In a servo motor the end turns of the three phases are stacked in layers, and this piece insulates one layer from the next, at 320 V DC and about 145 °C. Taking 0° as the slot where the lower bundle comes down and the motor's axis as centre, the two phases overlap from -28° to +8°; the lower bundle runs between 48 and 59 mm radius, and within 8° of the slot the copper extends in to 37.5 mm. Only 0.5 mm is free between layers, half of it taken by other film, a cord 1.6 mm wide is tied round the lower bundle at -30°, and the housing leaves free room out to 61.5 mm; 24,000 pieces a year are called for.

With 0.25 mm left between the layers, this can only be a flat sheet. I die cut it from aramid paper 0.25 mm thick.

The outline follows the overlap. A broad head, 9° either side of the slot and from 36 to 60 mm radius, covers the place where the copper extends inward. From there a tail between 48 and 60 mm runs back to -28.5°, over the lower bundle. The paper stands 1 mm past the copper outside and 1.5 mm past it inside the head.

Varnish will fix it in the end, but it must stay put until then. So the tail ends in a tongue that reaches -33° and lies under the cord. The tongue is only as wide as the bundle, 48 to 59 mm, so the cord can pull tight without creasing it.

PET film is cheaper, but it is rated for about 130 °C. At 145 °C it is 15 °C over that and ages early: at half the life for every 10 °C, it lasts about a third as long as at its rating. So PET will not do between two phases at 320 V. Aramid paper is rated for about 220 °C, which leaves 75 °C in hand, and a piece takes little more than 6 cm² of it.

The part in build123d (millimetres):

```python
"""Phase barrier."""

from build123d import *

FILM = 0.25  # thickness of the aramid paper
OUTER_BAND = (48, 59)
BARRIER_RADII, BARRIER_HEAD, BARRIER_TAIL, BARRIER_TONGUE = (36, 60), 9, 28.5, 33  # it lies between two tiers, its tongue under the lacing


def sector(inner, outer, start, end):
    with BuildSketch() as shape:
        with BuildLine():
            inside = CenterArc((0, 0), inner, start, end - start)
            outside = CenterArc((0, 0), outer, start, end - start)
            Line(inside @ 0, outside @ 0)
            Line(inside @ 1, outside @ 1)
        make_face()
    return shape.sketch


inner, outer = BARRIER_RADII
with BuildPart() as barrier:
    with BuildSketch() as outline:
        add(sector(inner, outer, -BARRIER_HEAD, BARRIER_HEAD))
        add(sector(OUTER_BAND[0], outer, -BARRIER_TAIL, -BARRIER_HEAD))
        add(sector(*OUTER_BAND, -BARRIER_TONGUE, -BARRIER_TAIL))
        fillet(outline.vertices(), 0.45)
    extrude(amount=FILM, dir=(0, 0, 1))

result = barrier.part
```
